- Job: the fixed side of a powered leg brace's hip joint. It carries the joint's axle and the end of a Bowden sheath, and passes the torque to a metal band at the waist.
- Datum: hip axis; x forward, y up. The outer face looks away from the wearer.
- Axle, outer face: 15.9 mm spigot reaching 5 mm into the plate; four M4 countersunk screws from the inner face on 16 mm radius, the first at 63°.
- Band, inner face: M5 screws at (−16, 44), (28, 17), (46, 17), (46, 44). The band is bent to suit the plate's thickness.
- Sheath swivel at (100, 26): flanged bush, 10 mm outside, 6.5 mm under its flange. A 5 mm dowel at (89.2, 15.6) limits its turn.
- Stop liner, outer face: arc 16 mm wide and 6 mm thick on 30 mm radius, centreline 83° to 203°, round ends.
- Loads: 42 N·m about the axis; about 26 N·m tipping the axle; 720 N from the sheath; 1,670 N from the liner's end.
- Indoors, beside clothing. One a year, at low cost.

Only one plate is needed, so it is routed from ABS sheet, with no tool to pay for. The liner's end presses the plastic with 1,670 / (16 × 6) = 17 MPa, against a yield of about 40.

At 8 mm thick, I estimate about 30 MPa round the axle at the drive's peak, and 43 at one spot, just past the yield; steady use gives half of that. This is to be tested. Thickness also follows from what is sunk in it. The liner's pocket is 6.5 mm deep and must stay shut toward the wearer; 8 mm leaves a floor of 1.5. The same 8 mm takes 6.5 mm blind holes for heat-set M5 inserts, so the band's screws need no nuts in the joint.

The pocket is 16.2 mm wide, which leaves 0.1 mm for epoxy on each side. A spot face on the inner side, nominally 0.5 mm deep, is cut to leave 7.5 mm from the outer face, which makes the swivel's play independent of the sheet's thickness. The axle's screw heads are countersunk below the inner face. A horn rises at the rear; it carries nothing, so it is pocketed 6.5 mm deep to save weight.

The model, in build123d:

```python
"""Hip plate."""

import math
from build123d import *

HIP_RANGE = (-20, 100)
PLATE = 8  # the plate's thickness
CLEAR = {3: 3.4, 4: 4.5, 5: 5.5, 6: 6.6}  # clearance holes
INSERT_HOLE = 6.5  # depth for a heat-set insert; its diameter is the thread's and 1


def polar(radius, angle, centre=(0, 0)):
    return (centre[0] + radius * math.cos(math.radians(angle)), centre[1] + radius * math.sin(math.radians(angle)))


def circle_of(radius, first, count=4, centre=(0, 0)):
    return [polar(radius, first + k * 360 / count, centre) for k in range(count)]


HIP_STOP = (100, 26)  # on the hip plate: the hip sheath ends here
HIP_OUTLINE = [(0, 0, 40), (54, -6, -12), (*HIP_STOP, 16), (14, 104, -44), (-33, 116, 3), (10, 35, 86), (-57, 27, 19), (-58, -22, -20)]
HIP_POCKET, HORN_POCKET = 6.5, ([(-70, 16), (-69, 52), (-56, 83), (-36, 108), (-34, 75), (-30, 45), (-42, 16)], 6)  # a pocket in the inner face of the hip plate's horn, which carries nothing
HIP_HUB_TURN = 103
STUD_R = 29
STOP_SLOT, STOP_DEEP = 9.5, 6.5  # blind, so that nothing gets in from the wearer's side
LINER_R = 30
LINER_W = 16
LINER_GLUE = 0.1
LINER_POCKET = (HIP_HUB_TURN, HIP_RANGE, LINER_R, LINER_W + 2 * LINER_GLUE)
HOME_ARC = (-64, -30)
HIP_HOME = 10
AXLE_SPIGOT_D = 16
AXLE_SCREW_R = 16
AXLE_SINK_D = 11  # countersink in the inner face: the screws lie 1 under it
HIP_SENSOR = 248
HIP_DISC_TURN = HIP_SENSOR + HIP_HOME - HOME_ARC[1]
LUG_SEAT_D, LUG_SEAT = 17, 0.5  # spot-faced in the ABS, so that a swivel's play doesn't depend on the sheet
BUSH_D = 10
SWIVEL_PIN, SWIVEL_PIN_PRESS, SWIVEL_PIN_AT = (5, 18), 0.05, polar(15, 224, HIP_STOP)  # stops that swivel just past the dead centre, so that it doesn't wind up its sheath
HIP_BOLTS = [(-16, 44), (28, 17), (46, 17), (46, 44)]  # on the hip plate


def outline(circles, inset=0):
    """A face bounded by arcs of the circles and the tangents between them."""
    circles = [(x, y, r - inset) for x, y, r in circles]
    pairs = list(zip(circles, circles[1:] + circles[:1]))
    normals = [math.degrees(math.atan2(b[1] - a[1], b[0] - a[0]) - math.acos((a[2] - b[2]) / math.dist(a[:2], b[:2]))) for a, b in pairs]
    edges = []
    for (a, b), before, after in zip(pairs, normals[-1:] + normals, normals):
        sweep = (after - before) % 360 if a[2] > 0 else -((before - after) % 360)
        edges.append(Edge.make_three_point_arc(*[polar(a[2], before + f * sweep, a) for f in (0, 0.5, 1)]))
        edges.append(Edge.make_line(polar(a[2], after, a), polar(b[2], after, b)))
    return Face(Wire(edges))


def rounded(points, radius):
    face = Face(Wire.make_polygon(points))
    return face.fillet_2d(radius, face.vertices())


def arc_slot(radius, arc, width):
    return SlotArc(Edge.make_three_point_arc(*[polar(radius, a) for a in (arc[0], sum(arc) / 2, arc[1])]), width, mode=Mode.PRIVATE).face()


def stop_slot(pin, travel, radius=STUD_R, width=STOP_SLOT):
    return arc_slot(radius, [pin + a for a in travel], width)


def under(points, z=0):
    """Places for holes that enter a face which looks down."""
    return Locations(*[Location((x, y, z), (180, 0, 0)) for x, y in points])


def on(points, z=0):
    return Locations(*[(x, y, z) for x, y in points])


HIP_AXLE_SCREWS = circle_of(AXLE_SCREW_R, HIP_DISC_TURN + 45)

pocket = stop_slot(*LINER_POCKET)
with BuildPart() as plate:
    with BuildSketch():
        add(outline(HIP_OUTLINE))
    extrude(amount=PLATE)
    with BuildSketch(Plane.XY.offset(PLATE)):
        add(pocket)
    extrude(amount=-STOP_DEEP, mode=Mode.SUBTRACT)
    with on([SWIVEL_PIN_AT], PLATE):
        Hole((SWIVEL_PIN[0] - SWIVEL_PIN_PRESS) / 2)
    with under([(0, 0)]):
        Hole(AXLE_SPIGOT_D / 2)
    with under(HIP_AXLE_SCREWS):
        CounterSinkHole(CLEAR[4] / 2, AXLE_SINK_D / 2, counter_sink_angle=90)
    with under([HIP_STOP]):
        CounterBoreHole(BUSH_D / 2, LUG_SEAT_D / 2, LUG_SEAT)
    extrude(rounded(*HORN_POCKET), HIP_POCKET, dir=(0, 0, 1), mode=Mode.SUBTRACT)
    with under(HIP_BOLTS):
        Hole(6 / 2, INSERT_HOLE)  # M5 inserts

result = plate.part
```
